Under each of a drone's two rear feet, something must grip wet rock or a vehicle roof and soften the touch of landing. The plastic sole is 23 mm long and 12 mm wide over its rounded edges, and stands 2 mm above the ground. In a clumsy landing one foot may briefly take the whole aircraft, 39 N at rest and perhaps three times that on impact, in rain and sun between -20 and +40 °C; 40,000 are needed a year.

EPDM rubber grips when wet and stands up to weather and cold. The pad is flat, so it is cut from 2 mm sheet with a steel-rule die and needs no mould.

At 18 × 10 mm it stays inside the sole's outline, where a passing edge is less likely to catch and peel it. The 2 mm corner radii serve the same purpose. The area is about 177 mm², so 39 N presses with 0.22 MPa and a threefold impact with 0.66 MPa, which is light for rubber. The pad is bonded over its whole face.

The part in OpenSCAD (millimetres):

```openscad
// Foot pad.

$fn = 96;

PAD = 2;
FOOT_PAD = [18, 10];
FOOT_PAD_R = 2;

module oblong(size, r) {
    offset(r = r)
        square([size.x - 2 * r, size.y - 2 * r], center = true);
}

linear_extrude(height = PAD)
    oblong(FOOT_PAD, FOOT_PAD_R);
```
